- The grip of a mouse's scroll wheel: a finger rolls it all day and presses it to click.
- Datum: wheel centre, in mm.
- Hub: acetal, rim 12.4 across and 6.5 wide. In its middle stands a rib 17.2 across and 1.4 thick, pierced by 12 holes of 1.2 on a 14 mm circle.
- Case: the opening is 7.8 wide and there is room for 22 across. The case's surface passes about 7.6 from the centre, and the wheel should stand at least 2 proud of it.
- The wheel tilts sideways by up to 3° when pressed and must not touch the opening.
- It must never turn or creep on the hub.
- 300,000 a year.

A soft, grippy surface calls for TPE, but TPE does not bond to acetal. A pushed-on ring could creep, so I mould the tyre over the hub. The melt fills the rib's 12 holes and joins on both sides, which locks the tyre against turning, sliding and lifting.

At 21 mm across it stands about 2.9 mm proud and keeps 0.5 mm of room all round. It is as wide as the hub's rim, 6.5 mm, which leaves 0.65 mm a side in the opening. The tread is a full round of 3.25 mm radius, so the tyre narrows toward its crown, where a tilt moves it furthest.

At least 1.7 mm of TPE covers the rib, at its corners, and 1.9 mm at the crown. The mould parts on the crown, since the round falls away from there to both sides.

The part in CadQuery (millimetres):

```python
"""Tyre."""

import cadquery as cq

WHEEL_R = 10.5
WHEEL_W = 6.5
HUB_R, TREAD_R = 6.2, WHEEL_R - WHEEL_W / 2  # the hub's rim; centre of the tread's round
LOCK_R, LOCK_T = 8.6, 1.4  # rib round the hub, buried in the tyre
LOCK_HOLES, LOCK_HOLE_D, LOCK_PITCH_R = 12, 1.2, 7  # TPE doesn't bond to acetal: the tyre runs through these holes in the rib

half = WHEEL_W / 2

# pierced rib that locks the tyre against turning, sliding and lifting
rib = (
    cq.Workplane("XY")
    .circle(LOCK_R)
    .polarArray(LOCK_PITCH_R, 180 / LOCK_HOLES, 360, LOCK_HOLES)
    .circle(LOCK_HOLE_D / 2)
    .extrude(LOCK_T / 2, both=True)
)

tyre = (
    cq.Workplane("XZ")
    .moveTo(HUB_R, -half)
    .lineTo(TREAD_R, -half)
    .threePointArc((WHEEL_R, 0), (TREAD_R, half))
    .lineTo(HUB_R, half)
    .lineTo(HUB_R + 0.05, 0)
    .close()
    .revolve(360, (0, 0, 0), (0, 1, 0))
    .cut(rib)
)

result = tyre
```
